Behind a stainless oven chamber at 250 °C, a wall must hold back the wool and carry the equipment. It stands in a casing 887.6 wide inside, between a 1.2 floor and a header at 640.8, whose M6 screws are at x ±370, 17 behind the wall's face. Positions are (x from centre, height from the underside). Two 16 posts on the chamber (±320, 120) rest in it with 100 N each. It needs openings behind those in the chamber for a heater 44 x 46 (0, 120), shaft seal 24 (0, 277), water gland 13 (225, 277), probes 8.5 (-215, 180 and 380) and vent 38.3 (-310, 410), and others for a drain 16 (250, 21), a 25 grommet (-200, 604) and cooling air. M4 screws hold the motor (±50 about the shaft), valve (±24), damper (±32) and rails (-374, -64, 246 at 542; 45, 155 at 420). An M5 earth stud sits at (-360, 170). Yearly need: 300.

The wall stays dry behind the wool, so 430 sheet of 1.2 will do, laser-cut and folded. Side flanges of 36 are welded to the casing, and a top flange of 30 takes the header's clinch nuts.

Heat decides the holes. A post 320 from the centre moves 320 x 17e-6 x 230 = 1.3 outward as the chamber warms. The two posts therefore sit in level slots of 22 x 16.6: free sideways, but held in height. Each opening for a heater, seal, probe or vent is 2 larger all round than the chamber's opening in front of it, and the drain's hole is 20 for a 16 pipe.

All M4 points are 6.35 holes for closed clinch nuts, since nobody can reach behind the wall once the wool is in. Twelve slots of 60 x 6 near the top pass the cooling air. The motor needs more stiffness than this flat sheet gives, so a separate channel has to span the wall there.

The model, in CadQuery:

```python
"""Oven rear wall. z counts from the underside; y = 0 is the face of the door glass, 570 in front of the wall's face."""

import cadquery as cq

WIDTH = 890
SHEET = 1.2
BEND = 2 * SHEET
WALL = 570  # rear wall, with the switchgear bay behind it
INNER_W = WIDTH - 2 * SHEET
HEIGHT = 642
TOP_FLANGE = 30
WALL_FLANGE = 36
HEADER_SCREWS = [(x, WALL + 17) for x in (-370, 370)]  # they hold the header
VENT_SLOT = (60, 6)
VENT_PITCH = (75, 14)
VENT_X = 300
M4_BLIND = 6.35
M6_CLINCH = 8.7
POST_D = 16
DOWELS, GROWTH = [(-320, 120), (320, 120)], 2
FAN_Z = 277
MOTOR_SCREWS = [(x, z) for x in (-50, 50) for z in (-50, 50)]
OVEN_RINGS = (140, 157, 174)
DRAIN_X = 250
DRAIN_Z = 21
DRAIN_D = 16
FLUE_X = -310
FLUE_Z = 410
SPRAY_X = 225
RAIL_X = -64
RAIL_L = 636
RAIL_DROP = 100
FAN_RAIL, FAN_RAIL_L = (100, 420), 126  # a short one for the fan's reversing contactor
GROMMET_X, GROMMET_DROP, GROMMET_D = -200, 38, 25
EARTH = (-360, 170)
RING_HEATER = (44, 46)
ROUND_UNITS = [  # opening, place
    (24, (0, FAN_Z)),  # shaft seal
    (13, (SPRAY_X, FAN_Z)),  # tube gland, in line with the water valve
    (8.5, (-215, 380)),  # probe
    (8.5, (-215, 180)),  # limiter probe
    (38.3, (FLUE_X, FLUE_Z)),  # damper
]


def spread(pitch, count):
    return [pitch * (n - (count - 1) / 2) for n in range(count)]


def rail_screws():
    short = [(FAN_RAIL[0] + x, FAN_RAIL[1]) for x in spread(FAN_RAIL_L - 16, 2)]
    return [(RAIL_X + x, HEIGHT - RAIL_DROP) for x in spread(RAIL_L / 2 - 8, 3)] + short


def unit_screws():
    """Two screws each for the water valve and the damper."""
    return [(x + side * reach, z) for x, z, reach in [(SPRAY_X, FAN_Z, 24), (FLUE_X, FLUE_Z, 32)] for side in (-1, 1)]


def motor_screws():
    return [(x, FAN_Z + z) for x, z in MOTOR_SCREWS]


def upright():
    """A sketch plane on the wall's front: x across, y up."""
    return cq.Workplane("XZ", origin=(0, WALL, 0))


def drill(d, points):
    return upright().pushPoints(points).circle(d / 2).extrude(-SHEET)


# the sheet with its two side flanges
side_h = HEIGHT - 2 * SHEET - BEND
wall = (
    cq.Workplane("XY", origin=(0, WALL, SHEET))
    .box(INNER_W, WALL_FLANGE, side_h, centered=(True, False, False))
    .edges("|Z and <Y")
    .fillet(BEND)
)
wall = wall.cut(
    cq.Workplane("XY", origin=(0, WALL + SHEET, SHEET))
    .box(INNER_W - 2 * SHEET, WALL_FLANGE, side_h, centered=(True, False, False))
    .edges("|Z and <Y")
    .fillet(SHEET)
)

# the top flange carries the header
top_w = INNER_W - 2 * BEND
top_z = HEIGHT - SHEET - 2 * BEND
top = (
    cq.Workplane("XY", origin=(0, WALL, top_z))
    .box(top_w, TOP_FLANGE, 2 * BEND, centered=(True, False, False))
    .edges("|X and <Y and >Z")
    .fillet(BEND)
)
top = top.cut(
    cq.Workplane("XY", origin=(0, WALL + SHEET, top_z))
    .box(top_w, TOP_FLANGE, 2 * BEND - SHEET, centered=(True, False, False))
    .edges("|X and <Y and >Z")
    .fillet(SHEET)
)
wall = wall.union(top)

# clear of the shell's bends
wall = wall.cut(
    cq.Workplane("XY")
    .pushPoints([(-INNER_W / 2, WALL), (INNER_W / 2, WALL)])
    .box(6 * SHEET, WALL_FLANGE, 3 * SHEET, centered=(True, False, False))
)

wall = wall.cut(
    cq.Workplane("XY", origin=(0, 0, HEIGHT))
    .pushPoints(HEADER_SCREWS)
    .circle(M6_CLINCH / 2)
    .extrude(-3 * SHEET)
)

# the harness and the cooling air pass under the top flange
wall = wall.cut(drill(GROMMET_D, [(GROMMET_X, HEIGHT - GROMMET_DROP)]))
wall = wall.cut(
    upright()
    .center(VENT_X, HEIGHT - 50)
    .rarray(*VENT_PITCH, 3, 4)
    .slot2D(*VENT_SLOT)
    .extrude(-SHEET)
)

# unit openings
wall = wall.cut(
    upright()
    .center(0, FAN_Z - OVEN_RINGS[1])
    .rect(RING_HEATER[0] + 2 * GROWTH, RING_HEATER[1] + 2 * GROWTH)
    .extrude(-SHEET)
    .edges("|Y")
    .fillet(5)
)
for d, place in ROUND_UNITS:
    wall = wall.cut(drill(d + 2 * GROWTH, [place]))

wall = wall.cut(drill(M4_BLIND, unit_screws() + rail_screws() + motor_screws()))
wall = wall.cut(
    upright()
    .pushPoints(DOWELS)
    .slot2D(POST_D + 3 * GROWTH, POST_D + 0.6)
    .extrude(-SHEET)
)
wall = wall.cut(drill(5, [EARTH]))
wall = wall.cut(drill(DRAIN_D + 2 * GROWTH, [(DRAIN_X, DRAIN_Z)]))

result = wall
```
